The frame of a small orchard vehicle narrows toward its nose. This member joins a side beam to the nose beam, once on each side.

Datum: the frame's middle, on the nose beam's centreline; x sideways, y rearward, in mm.
- Nose beam: 60 wide, 120 high, wall 4, along x. Its centreline ends at (134.7, 0).
- Side beam: same section and level, along y. Its centreline starts at (330, 152.6).
- All outer faces and tops run flush; a floor panel lies on top.
- In a bump, the nose pulls up on the front joint with 13 kN.
- The joined frame is dipped whole in molten zinc, and no pocket may trap air or zinc.
- Both beams are open toward this member. The side beams' rear ends are open too, and the nose beam has two 16 mm holes underneath.
- Mud and rain for ten years.
- 50 a year.

The two centrelines fix a run of 248 mm at 38 degrees to the nose beam. I use the neighbours' own section, 60 x 120 x 4 in S355, so wall meets wall all round the weld. It is sawn from stock; a pressed or cast corner would need tooling for 50 pieces.

Each mitre halves its angle: 19 degrees at the nose, 26 at the side beam. The cut faces then match and the outsides run flush. The outer wall comes out at 273 mm and the inner at 223 mm.

As a cantilever from the side beam it carries 13 kN x 0.248 m = 3.2 kN·m. With about 40 cm³ of section modulus that is some 80 MPa.

Four 10 mm holes in the outer wall sit 14 mm from the mitres, 46 mm above and below the middle. Air leaves by the upper ones while zinc passes the lower. The mitres stay open inside, so most of the zinc comes and goes by the side beams' rear ends; in a closed tube of this size, two 10 mm holes at each end would be too small.

The model, in build123d:

```python
"""Corner tube. Vented at both mitres, above and below.

The origin is where its centreline meets the nose beam's. x runs along the tube to the side beam, y points
into the frame, z up; the frame's other side takes the same tube turned over.
NOSE_Y and FRAME_TOP are places in the vehicle, and do not shape the tube.
"""

import math
from build123d import *

X = Vector(1, 0, 0)
Y = Vector(0, 1, 0)
SIDES = (1, -1)  # above, below
CUT = Mode.SUBTRACT


def sin(degrees):
    return math.sin(math.radians(degrees))


def cos(degrees):
    return math.cos(math.radians(degrees))


def tan(degrees):
    return math.tan(math.radians(degrees))


FRAME_TUBE = (60, 120, 4)
VENT = 10  # lets air and zinc through the wall
HALF_WIDTH = 360
FRAME_TOP = 500
NOSE_Y = 470
NOSE_HALF = 145
CORNER_ANGLE = 38
FRAME_W, FRAME_H = FRAME_TUBE[:2]
FRAME_Z = FRAME_TOP - FRAME_H / 2
RAIL_X = HALF_WIDTH - FRAME_W / 2
NOSE_MITRE, RAIL_MITRE = CORNER_ANGLE / 2, (90 - CORNER_ANGLE) / 2
NOSE_END = Vector(NOSE_HALF - FRAME_W / 2 * tan(NOSE_MITRE), NOSE_Y + FRAME_W / 2, FRAME_Z)
CORNER_LENGTH = (RAIL_X - NOSE_END.X) / cos(CORNER_ANGLE)
MITRE_VENT_AT, MITRE_VENT_Z = 14, 46  # in a corner tube's outer wall: from its ends, and from its middle


def rod(d, places, way, length, mode=Mode.ADD):
    with Locations(*[Plane(place, z_dir=way) for place in places]):
        Cylinder(d / 2, length, align=(Align.CENTER, Align.CENTER, Align.MIN), mode=mode)


def drill(d, places, way, depth):
    rod(d, places, way, depth, CUT)


def tube_face(w, h, wall=None, radius=None):
    with BuildSketch(Plane.YZ, mode=Mode.PRIVATE) as sketch:
        RectangleRounded(w, h, radius or 2 * wall)
        if wall:
            RectangleRounded(w - 2 * wall, h - 2 * wall, wall, mode=CUT)
    return sketch.sketch


def tube(section, x0, x1, start=0, end=0):
    """A sawn length of hollow section along x. A mitre moves the cut by its tangent times y."""
    over = 2 * section[0] if start or end else 0
    extrude(Pos(x0 - over, 0, 0) * tube_face(*section), x1 - x0 + 2 * over, X)
    if over:
        split(bisect_by=Plane((x0, 0, 0), z_dir=(cos(start), -sin(start), 0)), keep=Keep.TOP)
        split(bisect_by=Plane((x1, 0, 0), z_dir=(cos(end), -sin(end), 0)), keep=Keep.BOTTOM)


ends = (MITRE_VENT_AT - FRAME_W / 2 * tan(NOSE_MITRE), CORNER_LENGTH + FRAME_W / 2 * tan(RAIL_MITRE) - MITRE_VENT_AT)
with BuildPart() as corner:
    tube(FRAME_TUBE, 0, CORNER_LENGTH, NOSE_MITRE, -RAIL_MITRE)
    drill(VENT, [(x, 0, s * MITRE_VENT_Z) for x in ends for s in SIDES], -Y, FRAME_W)

result = corner.part
```
